Design the full-length fin of a forced-air processor heat sink, a stack of 38 fins at 1.88 mm pitch on a flat, warm copper lid. Each fin carries up to 3 W from the lid into 35 °C air that blows along it. The fins before and behind follow the same pattern, though some are only 76 mm long about the same middle, and the stack must hold its own pitch and height as one piece before it goes onto the lid. No tool can reach between the fins. From the middle of the lower edge, the fin should cover screw heads that end 46.25 mm to either side, and the chassis leaves 21 mm of height. There are 25 in each heat sink, so 500,000 a year.

Half-hard copper strip, 0.3 mm thick, conducts well up the fin and leaves 1.58 mm of each pitch open to air. The fin is 94 mm long, which covers the screw heads, and 18 mm high.

A foot folded along the whole lower edge gives the solder a flat face on the lid. On top, two 7 mm flanges are enough to hold the pitch.

Four locks join it to its neighbours, above and below at 31.5 mm either side of the middle, so they also fall on the 76 mm fins. Each has a tongue that lies flush in the window of the fin before it. A sill 0.3 mm under the surface sets the height, and an eye over a 1 mm nib sets the pitch. Pressing the flanges shut from outside closes the locks, so nothing enters a channel.

At half a million a year, one progressive die pierces, folds, cuts off and stacks the fins. A slit beside each tongue frees it on one side from the rest of the flange. The nickel goes on after locking.

The model, in FreeCAD:

```python
"""Long fin, lying on its back: from the middle of its lower edge, y runs up the fin and z toward the fin before it."""

import math

import FreeCAD as App
import Part
from FreeCAD import Vector

LENGTH = 94
FIN_T = 0.3
FIN_H = 18
PITCH = 1.88
FOLD_R = FIN_T                                          # inner radius of all bends
FOLD, GAP = FOLD_R + FIN_T, PITCH - FIN_T
BAND_W, RELIEF_W, RELIEF_H = 7, 0.5, 0.9                # top flanges, and the reliefs beside them
LOCKS = (-31.5, 31.5)
TONGUE_W, TIP_W, TIP_L = 3.4, 1.6, 0.7
SLIT = 0.3                                              # beside each tongue: the seam along the bands
TONGUE_L, SIDE_PLAY = 1.1, 0.05                         # length ahead of the nib, and play in the window
NIB_W, EYE_W, SILL_W = 1, 1.6, 2.5
WINDOW = (-TONGUE_W / 2 - SIDE_PLAY, TONGUE_W / 2 + SLIT)


def bend(length):
    """A quarter bend along x, from the flat fin up to the foot of a flange."""
    outer = FOLD - FOLD * math.sqrt(0.5)
    inner = FOLD - FOLD_R * math.sqrt(0.5)
    x = -length / 2
    a, b = Vector(x, FOLD, 0), Vector(x, 0, FOLD)
    c, d = Vector(x, FIN_T, FOLD), Vector(x, FOLD, FIN_T)
    wire = Part.Wire([
        Part.Arc(a, Vector(x, outer, outer), b).toShape(),
        Part.makeLine(b, c),
        Part.Arc(c, Vector(x, inner, inner), d).toShape(),
        Part.makeLine(d, a),
    ])
    return Part.Face(wire).extrude(Vector(length, 0, 0))


def tongue(length, play=0):
    """An upright tongue from z = 0; with play, the window that takes it."""
    half = [(TONGUE_W / 2 + play, 0), (TONGUE_W / 2 + play, length - TIP_L), (TIP_W / 2 + play, length)]
    points = [Vector(-x, 0, z) for x, z in half] + [Vector(x, 0, z) for x, z in half[::-1]]
    return Part.Face(Part.makePolygon(points + points[:1])).extrude(Vector(0, FIN_T, 0))


def eye():
    """An upright slot along x, centred on the origin."""
    r = FIN_T / 2
    x = EYE_W / 2 - r
    a, b = Vector(-x, 0, -r), Vector(x, 0, -r)
    c, d = Vector(x, 0, r), Vector(-x, 0, r)
    wire = Part.Wire([
        Part.makeLine(a, b),
        Part.Arc(b, Vector(x + r, 0, 0), c).toShape(),
        Part.makeLine(c, d),
        Part.Arc(d, Vector(-x - r, 0, 0), a).toShape(),
    ])
    return Part.Face(wire).extrude(Vector(0, FIN_T, 0))


def flange(length, locks):
    """An upright flange with its bend; each lock has a window at the bend, and an eye and the tongue's end at the edge."""
    edge = FOLD + GAP - FOLD_R
    body = Part.makeBox(length, FIN_T, GAP - FOLD_R, Vector(-length / 2, 0, FOLD))
    foot = bend(length)
    for x in locks:
        body = body.cut(Part.makeBox(SLIT, FIN_T, GAP, Vector(x + TONGUE_W / 2, 0, FOLD)))
        body = body.fuse([
            Part.makeBox(TONGUE_W, FIN_T, FIN_T, Vector(x - TONGUE_W / 2, 0, edge)),
            tongue(TONGUE_L).translated(Vector(x, 0, edge + FIN_T)),
        ]).removeSplitter()
        body = body.cut(tongue(TONGUE_L, SIDE_PLAY).translated(Vector(x, 0, FOLD - FOLD_R)))
        body = body.cut(eye().translated(Vector(x, 0, edge + FIN_T / 2)))
        foot = foot.cut(Part.makeBox(WINDOW[1] - WINDOW[0], 4 * FOLD, 4 * FOLD,
                                     Vector(x + WINDOW[0], -2 * FOLD, -2 * FOLD)))
    return body.fuse(foot).removeSplitter()


def plates(points, width, height):
    """Flat rectangles of the fin's thickness, centred on the points."""
    return [Part.makeBox(width, height, FIN_T, Vector(x - width / 2, y - height / 2, 0)) for x, y in points]


part = Part.makeBox(LENGTH, FIN_H - FOLD, FIN_T, Vector(-LENGTH / 2, FOLD, 0))
reliefs = [(x + side * (BAND_W + RELIEF_W) / 2, FIN_H) for x in LOCKS for side in (-1, 1)]
part = part.cut(plates(reliefs, RELIEF_W, 2 * RELIEF_H))
part = part.cut(plates([(x, FIN_H) for x in LOCKS], BAND_W, 2 * FOLD))

# Sills and nibs stay straight, inside the windows
for y, inward in ((0, 1), (FIN_H, -1)):
    windows = [(x + sum(WINDOW) / 2, y) for x in LOCKS]
    nibs = [(x, y + inward * RELIEF_H / 2) for x in LOCKS]
    sills = [(x, y + inward * (FIN_T + RELIEF_H / 2)) for x in LOCKS]
    part = part.cut(plates(windows, WINDOW[1] - WINDOW[0], 2 * RELIEF_H))
    part = part.fuse(plates(nibs, NIB_W, RELIEF_H)).removeSplitter()
    part = part.fuse(plates(sills, SILL_W, RELIEF_H)).removeSplitter()

part = part.fuse(flange(LENGTH, LOCKS))
band = flange(BAND_W, [0]).mirror(Vector(0, 0, 0), Vector(0, 1, 0))
for x in LOCKS:
    part = part.fuse(band.translated(Vector(x, FIN_H, 0)))

result = part.removeSplitter()
Part.show(result)
```
